- A bracket that braces the top of a ball launcher's throwing head, where two upright plates flank the upper wheel.
- Datum: tilt axis with the head level; x across from the middle, y rearward, z up, mm.
- Plates: outer faces at x ±46.5. Each offers an M8 screw into a spacer bar (15.9 mm round, 6061-T6 aluminium) at y −2, z 154, and an M5 thread at y 26, z 138.
- Wheel: axis at y −22, z 82.5; 58 wide, up to 126 across, running at 6,700 rpm. Nothing may touch it.
- Load: a squeezed ball pushes the wheel upward with an estimated 340 N. The wheel overhangs from the right plate, whose middle is 43 from the wheel's centre, so the push tries to lean that plate's top.
- Outdoor dust and felt. Quantity: 3,000 a year.

The plate tops must not lean, so the bracket has to be stiff in the upright plane across the head. A strip standing on edge does this with little metal. I bend it from 2.28 mm mild steel into a U, laser-cut and powder-coated.

The strip is 21 mm high, from z 148 to 169. Its lower edge passes 2.5 mm above the wheel's largest diameter. If it took the whole moment alone, 340 N × 43 mm = 14.6 N m, the stress in the strip would be 14,600 / 168 mm³ = 87 MPa, well below the steel's 235 MPa yield. The legs could not pass that moment on, though: it twists each flat leg between its bend and its plate, with a shear stress of 3 × 14,600 / (21 × 2.28²) = 401 MPa, where the steel yields at about 136 MPa. So the upper spacer bar has to carry the moment, and can: 14,600 / 393 mm³ = 37 MPa, far below its aluminium's yield of some 240 MPa. Its M8 screws must stay tight for that. The bracket only helps the bar, and must not be relied on without it.

Both legs run rearward flat against the plates' outer faces. Each has a 9 mm and a 5.5 mm hole. Two screws some 32 mm apart keep a leg from turning on its plate, which a single screw could not.

The model, in build123d:

```python
"""Hood. The bracket over the upper wheel, screwed to both plates of the head."""

import math
from build123d import *

SHEET = 3.04
SHEET_R = 3.1
MEDIUM = 2.28
MEDIUM_R = 2.5
CLEAR = {3: 3.4, 4: 4.5, 5: 5.5, 6: 6.6, 8: 9}
WHEEL_W = 58
BUSH_COLLAR = 9
MOTOR_SHOULDER = 8.5
NIP = 22  # the wheels stand so far ahead of the tilt axis
HEAD_X = WHEEL_W / 2 + BUSH_COLLAR + MOTOR_SHOULDER
HOOD_Z = (148, 169)
HOOD_SCREW = (26, 138)
TIES = ((-2, 154), (80, -26))


def holes(places, d):
    """Round holes in the sketch at hand."""
    with Locations(*places):
        Circle(d / 2, mode=Mode.SUBTRACT)


def outline(*points):
    """A face from corners (x, y) or (x, y, radius)."""
    with BuildSketch() as shape:
        with BuildLine():
            Polyline(*(p[:2] for p in points), close=True)
        make_face()
        for x, y, *radius in points:
            if radius:
                fillet(shape.vertices().sort_by_distance((x, y, 0))[0], radius[0])
    return shape.sketch


def fold(sheet, a, b, t=SHEET, r=SHEET_R, angle=90):
    """Adds a bend along the edge a to b of a sheet that lies to its left, and gives the flange's plane: x from the edge's middle, y outward."""
    a, b = (sheet.from_local_coords(p) for p in (a, b))
    edge = Plane((a + b) / 2, x_dir=a - b, z_dir=sheet.z_dir)
    axis = Axis(edge.origin + sheet.z_dir * (t + r if angle > 0 else -r), edge.x_dir * math.copysign(1, angle))
    end = Face(Wire.make_polygon([a, b, b + sheet.z_dir * t, a + sheet.z_dir * t]))
    add(Solid.revolve(end, abs(angle), axis))
    spin = lambda v: v.rotate(Axis((0, 0, 0), axis.direction), abs(angle))
    return Plane(axis.position + spin(edge.origin - axis.position), x_dir=edge.x_dir, z_dir=spin(edge.z_dir))


low, high = HOOD_Z
sheet = Plane((0, -NIP, 0), x_dir=(-1, 0, 0), z_dir=(0, 1, 0))
half, root = HEAD_X - MEDIUM_R, -NIP + MEDIUM + MEDIUM_R
with BuildPart() as hood:
    with BuildSketch(sheet):
        add(outline((-half, low), (half, low), (half, high), (-half, high)))
    extrude(amount=MEDIUM)
    fold(sheet, (half, low), (half, high), MEDIUM, MEDIUM_R)
    fold(sheet, (-half, high), (-half, low), MEDIUM, MEDIUM_R)
    with BuildSketch(Plane.YZ.offset(HEAD_X), Plane.YZ.offset(-HEAD_X - MEDIUM)):
        add(outline((root, high), (root, low), (root + 2, low), (-10, 141, 6), (27, 126, 8), (40, 142, 8), (10, high, 20)))
        holes(TIES[:1], CLEAR[8])
        holes([HOOD_SCREW], CLEAR[5])
    extrude(amount=MEDIUM)

result = hood.part
```
